In the illuminator of a fluorescence microscope a light beam, up to 19 mm wide, must pass either freely or through a grey filter, 25 mm across and 3 thick. The user switches by pushing or pulling from the left. Datum: the beam's axis. The housing has a slot in each side wall, 8.2 wide and 35.2 high with 3.1 mm corners, and both walls end outside at 43.5 mm from the axis. A spring plunger, 4 to 9 N with a 2.5 mm ball, presses down on the top edge right above the beam. A hand grip with a socket 10 mm deep, shaped like the slot, goes on the left end and stops against the wall when pushed in. The part must not come out when pulled, yet must be removable for cleaning the filter. Two go into each microscope, so 300 a year.

A bar with two windows does this: 8 x 35 mm in section, so it runs with 0.1 mm of play all round, guided by both walls.

The windows are 22 mm wide, to clear the beam, and 30 mm apart. One is widened to 25.1 mm from the side, 6 mm deep, as a seat for the filter, which leaves 6.4 mm of metal between them. The travel is therefore 30 mm. Two cone-shaped dimples in the top edge, 30 mm apart, catch the ball at each position.

The left end reaches 10 mm past the wall, into the grip. On the right an M3 screw in the top edge stops the bar: its head meets the wall after 30 mm. Take it out, and the bar draws out to the left.

I mill it from 6061 and anodise it black, against stray light and wear in the slots.

The model, in build123d:

```python
"""Filter slider."""

import math
from functools import cache
from build123d import *

CUT = Mode.SUBTRACT
PITCH = {2: 0.4, 2.5: 0.45, 3: 0.5, 4: 0.7, 5: 0.8, 6: 1.0}
CAP_HEAD = {2: 3.8, 2.5: 4.5, 3: 5.5, 4: 7, 5: 8.5}
UP = (0, 0, 1)
FRONT = (1, 0, 0)
RIGHT = (0, 1, 0)


def sin(angle):
    return math.sin(math.radians(angle))


def tan(angle):
    return math.tan(math.radians(angle))


def facing(way, *points):
    """A place at each point, with its z along way."""
    return [Plane(origin=point, z_dir=way).location for point in points]


LENS_D = 25
SLIDER_TRAVEL, SLIDER_THICK, SLIDER_HIGH, SLIDER_SEAT, SLIDER_TANG = 30, 8, 35, 43.5, 10
SLIDER_STOP = facing(UP, (0, SLIDER_SEAT + SLIDER_TRAVEL + CAP_HEAD[3] / 2, SLIDER_HIGH / 2))


def outline(corners):
    """A face from corners (u, v) or (u, v, radius)."""
    points, legs = [Vector(*c[:2]) for c in corners], []
    for k, (corner, point) in enumerate(zip(corners, points)):
        back, on = (points[k - 1] - point).normalized(), (points[(k + 1) % len(points)] - point).normalized()
        radius, half = sum(corner[2:]), back.get_angle(on) / 2
        run = radius / tan(half)
        legs.append((point + back * run, point + (back + on).normalized() * (radius / sin(half) - radius) if radius else None, point + on * run))
    edges = []
    for (start, middle, end), (following, _, _) in zip(legs, legs[1:] + legs[:1]):
        if middle:
            edges.append(Edge.make_three_point_arc(start, middle, end))
        if (following - end).length > 1e-6:
            edges.append(Edge.make_line(end, following))
    return Face(Wire(edges))


def box(u0, u1, v0, v1, radius=0):
    return [(u0, v0, radius), (u1, v0, radius), (u1, v1, radius), (u0, v1, radius)]


def sketch_plane(axis, at):
    """Along x an outline is (y, z), along y it is (x, z), along z it is (x, y)."""
    return {"x": Plane.YZ.offset(at), "y": Plane.XZ.offset(-at), "z": Plane.XY.offset(at)}[axis]


def prism(corners, axis, start, end, mode=Mode.ADD):
    face = outline(corners) if isinstance(corners, list) else corners
    extrude(sketch_plane(axis, start).location * face, end - start, dir={"x": FRONT, "y": RIGHT, "z": UP}[axis], mode=mode)


def disc(d, u=0, v=0):
    return Pos(u, v) * Face(Wire.make_circle(d / 2))


def rod(d, axis, start, end, u=0, v=0, mode=Mode.ADD):
    prism(disc(d, u, v), axis, start, end, mode)


def bore(places, steps, start=0):
    """A stepped hole at each place: (diameter, depth) corners, down from start."""
    profile = [(0, -start - steps[0][1]), *[(d / 2, -start - depth) for d, depth in steps]]
    if steps[-1][0]:
        profile.append((0, profile[-1][1]))
    cutter = Solid.revolve(Plane.XZ.location * outline(profile), 360, Axis.Z)
    with Locations(*places):
        add(cutter, mode=CUT)


def tapped(places, size, start, depth, through=False):
    """The thread begins start below each place; a blind one is drilled two pitches deeper."""
    core, floor = size - PITCH[size], depth + 2 * PITCH[size]
    bore(places, [(size, 0), (size, depth), *([] if through else [(core, depth), (core, floor), (0, floor + 0.3 * core)])], start)


def dimples(places):
    """Seats for a plunger's 2.5 ball."""
    bore(places, [(2.3, 0), (0, 1.15)])


def slider_slot(place, grow):
    x, _, z = place.position
    return box(x - SLIDER_THICK / 2 - grow, x + SLIDER_THICK / 2 + grow, z - SLIDER_HIGH / 2 - grow, z + SLIDER_HIGH / 2 + grow, 3 + grow)


@cache
def make_filter_slider():
    with BuildPart() as piece:
        prism(slider_slot(Pos(), 0), "y", -SLIDER_SEAT - SLIDER_TANG, SLIDER_STOP[0].position.Y + 5)
        for y in (0, SLIDER_TRAVEL):
            rod(LENS_D - 3, "x", -4, 4, y, 0, CUT)
            dimples([Pos(0, y, SLIDER_HIGH / 2)])
        rod(LENS_D + 0.1, "x", -2, 4, SLIDER_TRAVEL, 0, CUT)
        tapped(SLIDER_STOP, 3, 0, 7.5)
    return piece.part


result = make_filter_slider()
```
